The rear door of an outdoor switchgear cabinet weighs about 6 kg and is 558 mm wide. It hangs on two hinges 280 mm apart and opens by 130 degrees. Design the hinge barrel that belongs to the door.

The pin's axis is the datum. The pin is stainless, 6 mm thick and 60 long, and is held fast in two barrels on the frame, 15 mm long, one at each end. The door's flat edge lies 6.35 mm to one side of the axis. The frame's face lies 6.35 mm in front of it, and the barrel must turn past that.

The door's middle is 285 mm from the pin, so each hinge takes 60 x 285/280 = 61 N sideways. One of them may carry the whole 60 N of weight. The barrel is painted together with the door, about 0.08 mm thick, and lives in rain and dust. The frame and its barrels are painted alike. We use 1200 a year.

With only 61 N to carry, this barrel is a matter of fits. It is drilled and parted off S235 bright bar and welded to the door's edge, steel to steel.

The outside is 12 mm, a stock bar. At 12.7 mm it would just reach the door's edge for welding, but it would also touch the frame's face. Paint on both takes 0.16 mm and the pin's play 0.1, so the barrel would scrape as the door turns. The 12 mm bar leaves 6.35 - 6 = 0.35 mm at the frame, and still 0.35 - 0.16 - 0.1 = 0.09 mm after paint and play. The weld bridges the same 0.35 mm at the door's edge.

The frame's barrels leave 30 mm between them. At 29.7 mm long the knuckle fills that space with 0.3 mm of end play, so the door can't drop noticeably. Over that length the pin's pressure is 61/(6 x 29.7) = 0.34 MPa, which plain steel on a stainless pin bears without a bush.

The bore is 6.2 mm, 0.2 over the pin. Paint on both sides of it would take up 0.16 of that, so the bore is masked. So are the barrel's two ends: with the frame's barrels painted too, four coats would take 4 x 0.08 = 0.32 mm, more than the end play. With these ends bare, 0.14 mm is left. Bare steel would rust on to the pin in the rain, so bore and ends are greased when the door is hung. The fixed pin then closes the bore to grease, so at each service thin oil is run into the gap above the barrel. The outer edges are chamfered by 0.5 mm.

The model, in build123d:

```python
"""Door knuckle."""

from build123d import *

END_PLAY = 0.3
EDGE = 0.5  # chamfer of a machined edge
DOOR_KNUCKLE_D = 12  # stock bar; it turns clear of the frame's face, 6.35 from the pin's axis
HINGE_L = 60
HINGE_PIN = 6
KNUCKLE_L = 15
UP = (Align.CENTER, Align.CENTER, Align.MIN)
outside = DOOR_KNUCKLE_D
bore = HINGE_PIN + 0.2
length = HINGE_L - 2 * KNUCKLE_L - END_PLAY

with BuildPart() as piece:
    Cylinder(outside / 2, length, align=UP)
    chamfer(piece.edges().filter_by(GeomType.CIRCLE), EDGE)
    Hole(bore / 2)

result = piece.part
```
